- Small door in a machine's front panel, opened by finger to look at a pump's oil glass.
- Datum: lower left corner of the opening, on the panel's outer face. The opening is 118 wide and 142 high, in 1.5 mm sheet.
- It turns on two upright 4 mm pins, 11.5 from the left and 9 behind the outer face. They are pressed into fixed lugs after the hatch is in place, and stand 8 out of them.
- The lugs' facing sides are at heights 1.5 and 141.5.
- A 10 mm magnet at 106.5 across and 31.5 up holds it shut. The magnet's face lies 1.5 behind the panel's outer face.
- Shut, it is flush with the panel. It opens by at least 95°.
- Painted like the panel; 40 a year.

A magnet must hold it and it must lie flush, which points to steel sheet as thick as the panel: 1.5 mm DC01, whose inner face then rests on the magnet.

The face is 114 × 139, which leaves 2.5 on the left, 1.5 on the other three sides and 1 mm of play between the lugs. Flanges 15 deep at top and bottom stiffen it and carry the pivots, as 4.3 holes on the 4 mm pins. They are plugged during powder coating so that they keep their size.

The left edge swings inwards as the hatch opens, and so needs the wider gap. With 1.5 there too, its outer corner would be 10 beside and 9 before the pivot. It would swing at √(10² + 9²) = 13.45 from the pivot, and the opening's left edge, at the panel's inner face, is √(11.5² + 7.5²) = 13.73 from it. So it would pass by 0.28. Play in the pivots takes 0.15 and two coats of paint, 0.08 each, take 0.16. Together that is 0.31, so nothing would be left even with the lugs exactly in place, and the corner could rub or jam. With the gap of 2.5 the corner is 9 beside the pivot and swings at √(9² + 9²) = 12.73, with 1.0 to spare, or 0.7 after paint and play.

For the finger, a 16 hole is centred 3 from the free edge and so opens into a notch. No handle sticks out.

CAD program (OpenSCAD, mm):

```openscad
// Hatch, shut. Origin: its own lower left corner on the outer face, 2.5 to the right of
// and 1.5 above the opening's corner; y points into the machine and z up.

$fn = 96;

SHEET = 1.5;
BEND = 2 * SHEET;
RELIEF = BEND + 0.5;
HATCH_W = 114;
HATCH_H = 139;
HATCH_DEPTH = 15;
HATCH_INSET = 9;  // lets the left edge swing past the opening's edge
HATCH_PIVOT_Y = 9;
HATCH_PIN = 4;
eps = 0.01;

// Side outline of the hatch, set in from its skin, with both bends rounded.
module outline(inset, depth) {
    hull() {
        for (z = [BEND, HATCH_H - BEND])
            translate([BEND, z]) circle(r = BEND - inset);
        translate([BEND, inset]) square([depth - BEND, HATCH_H - 2 * inset]);
    }
}

// Sheet bent into a channel that opens to +y.
module folded(width) {
    rotate([90, 0, 90])
        linear_extrude(height = width)
            difference() {
                outline(0, HATCH_DEPTH);
                outline(SHEET, HATCH_DEPTH + eps);
            }
}

difference() {
    union() {
        folded(HATCH_W - 6);
        translate([0, 0, RELIEF]) cube([HATCH_W, SHEET, HATCH_H - 2 * RELIEF]);
        translate([HATCH_W - 4.5, 0, 0]) cube([4.5, SHEET, HATCH_H]);
    }
    translate([HATCH_W - 3, -eps, HATCH_H / 2])
        rotate([-90, 0, 0]) cylinder(d = 16, h = SHEET + 2 * eps);
    translate([HATCH_INSET, HATCH_PIVOT_Y, -eps])
        cylinder(d = HATCH_PIN + 0.3, h = HATCH_H + 2 * eps);
}
```
